Steel bushes, 30 mm outside and 20 mm in the bore, slide one by one onto this plate at ten a minute and are pressed down with 101 N while a camera looks at them from above. Light comes from below through an opal glass 56 mm across, which an O-ring pushes up against the plate. The whole bore must be lit, though a bush may lie 0.75 mm off the camera's axis. The plate is fixed on a flat carrier, 82 x 76 mm, whose top is 3.8 mm below the track that the bushes come from; the axis is 35 mm from the carrier's edge on that side. They must not catch on the way in. Two a year.

Bushes sliding in all day could scratch glass and would groove aluminium, so the plate is 450 HB wear steel, laser-cut and ground on both faces.

Ground to 3.5 mm, it lies 0.3 mm below the track. A bush steps down onto it and meets no edge.

The window is 25 mm across. With a bush 0.75 mm off centre, its bore reaches 10.75 mm from the axis, inside the window's 12.5 mm. Its rim reaches at least 14.25 mm, so it still rests on 1.75 mm of steel at the narrowest place. The bush never touches the glass.

The outline matches the carrier. Four countersunk M3 screws, 8 mm from the edges, keep the top free of heads; the countersink takes less than half the thickness. The steel is oiled, since paint would wear off.

The model, in build123d:

```python
"""Gate deck. The parts slide and are clamped on this, clear of the glass; its window is smaller than a part and larger than its bore."""

from functools import cache
from build123d import *

CLEAR = {3: 3.4, 4: 4.5, 5: 5.5, 6: 6.6, 8: 9, 10: 11}  # ISO 273 medium
DECK_T = 3.5
DECK_WINDOW = 25
DECK_SCREWS = [(x, y) for x in (-27, 39) for y in (-30, 30)]
GATE_X = (-35, 47)
GATE_W = 76


def spots(points, z=0):
    return [Pos(x, y, z) for x, y in points]


@cache
def turned(*profile):
    """A solid of revolution about z from (radius, z) corners."""
    with BuildPart() as body:
        with BuildSketch(Plane.XZ):
            Polygon(*profile, align=None)
        revolve(axis=Axis.Z)
    return body.part


def sink(places, *profile):
    with Locations(*places):
        add(turned((0, 0), *profile), mode=Mode.SUBTRACT)


def drilled(places, d, depth):
    sink(places, (d / 2, 0), (d / 2, -depth), (0, -depth))


def countersunk(places, m, depth):
    head, d = 2.24 * m, CLEAR[m]  # ISO 10642
    sink(places, (head / 2, 0), (d / 2, (d - head) / 2), (d / 2, -depth), (0, -depth))


def plate(size_x, size_y, t, corner, at=(0, 0)):
    with BuildSketch() as outline:
        with Locations(at):
            RectangleRounded(size_x, size_y, corner)
    extrude(outline.sketch, amount=t)


with BuildPart() as deck:
    plate(GATE_X[1] - GATE_X[0], GATE_W, DECK_T, 1, (sum(GATE_X) / 2, 0))
    drilled([Pos(0, 0, DECK_T)], DECK_WINDOW, DECK_T)
    countersunk(spots(DECK_SCREWS, DECK_T), 3, DECK_T)

result = deck.part
```
